Please design the long member of a robot's forearm, between elbow and wrist. It must be light, since the shoulder carries it, and cables run inside.

Measure x from the elbow axis and z from the member's own centre line. It spans x 50 to 207. At the elbow two cheeks clasp it with 30 mm between them, with M4 through bolts at x 57, z -13 and 12. At the wrist it meets a block 40 mm high. Each end block has a spigot that will be made to suit your part, 15 mm long at the elbow and 20 at the wrist. The wrist block takes M3 screws from below at x 201, y ±5, and from the -y side at x 192 and 201, z 13.

A fitter must reach the cables from above near x 90 and 180. A 26 mm wide strip then covers the top, screwed from below at those places, y -6. Bending reaches 13.5 N m near x 68. 200 a year.

A thin closed tube gives the most stiffness for its mass and leaves the inside to the cables. The neighbours set the outside at 30 by 40 mm, so I take rectangular 6063-T6 tube, saw it to 157 mm and mill and drill the rest. No tool is needed.

For access there are two windows in the top wall, 44 by 20 mm with 5 mm corners, centred at x 90 and 180. They leave 5 mm of the top on each side, and the 26 mm strip covers them with 3 mm to spare at each edge.

The first window is the place to check. With 1.2 mm walls the section there still has about 26,000 mm⁴, and 13.5 N m gives about 12 MPa, far below the alloy's yield. The side walls, which carry the shear, stay whole there.

The remaining holes follow the end blocks, plus one 3.4 mm hole under each window for the strip's screws. It is painted.

CAD program (FreeCAD, mm):

```python
"""Forearm tube. The origin lies on the elbow axis, so the tube's own centre line is at z = 56."""

import FreeCAD as App
import Part
from FreeCAD import Vector

X = Vector(1, 0, 0)
Y = Vector(0, 1, 0)
Z = Vector(0, 0, 1)
SIDES = (1, -1)
CLEAR = {2: 2.4, 3: 3.4, 4: 4.5, 5: 5.5, 6: 6.6, 8: 9}
FOREARM, CRANK = 245, 56
BAR_W, BAR_H, BAR_WALL, BAR_R = 30, 40, 1.2, 2
BAR_LOW = CRANK - BAR_H / 2
KNEE_X = 50
FORK_SCREWS = [(29, 42), (57, 43), (57, 68)]
RING_TAIL = 38
BRIDGE_SCREW_Z = 13
BAR_SCREW_X = (44, 53)
BAR_WINDOW, BAR_WINDOW_X = (44, 20, 5), (90, 180)  # under the closing strip
STRIP_POSTS = [(x, -6) for x in BAR_WINDOW_X]


def on_y(y, spots):
    return [(x, y, z) for x, z in spots]


def on_z(z, spots):
    return [(x, y, z) for x, y in spots]


def rounded_box(corner, length, width, height, r, way):
    """A box with its four edges along way rounded."""
    box = Part.makeBox(length, width, height, corner)
    edges = [e for e in box.Edges
             if e.tangentAt(e.FirstParameter).cross(way).Length < 1e-6]
    return box.makeFillet(r, edges)


def holes(points, out, d, depth):
    """Holes in a face that looks along out."""
    return [Part.makeCylinder(d / 2, depth, Vector(*p), out * -1) for p in points]


BAR_SCREWS = [([(-BAR_SCREW_X[0], 5 * s, -BAR_H / 2) for s in SIDES], Z * -1),
              ([(-x, -BAR_W / 2, BRIDGE_SCREW_Z) for x in BAR_SCREW_X], Y * -1)]  # the upper two tie the tension side

length = FOREARM - RING_TAIL - KNEE_X
outside = rounded_box(Vector(KNEE_X, -BAR_W / 2, BAR_LOW), length, BAR_W, BAR_H, BAR_R, X)
inside = rounded_box(Vector(KNEE_X, -BAR_W / 2 + BAR_WALL, BAR_LOW + BAR_WALL),
                     length, BAR_W - 2 * BAR_WALL, BAR_H - 2 * BAR_WALL, BAR_R - BAR_WALL, X)
tube = outside.cut(inside)

cuts = holes(on_y(BAR_W / 2, FORK_SCREWS[1:]), Y, CLEAR[4], BAR_W)
for points, out in BAR_SCREWS:
    cuts += holes([(FOREARM + x, y, CRANK + z) for x, y, z in points], out, CLEAR[3], BAR_WALL)
window_l, window_w, window_r = BAR_WINDOW
for x in BAR_WINDOW_X:
    cuts.append(rounded_box(Vector(x - window_l / 2, -window_w / 2, CRANK),
                            window_l, window_w, BAR_H, window_r, Z))
cuts += holes(on_z(BAR_LOW, STRIP_POSTS), Z * -1, CLEAR[3], BAR_WALL)

for tool in cuts:
    tube = tube.cut(tool)

result = tube
Part.show(result)
```
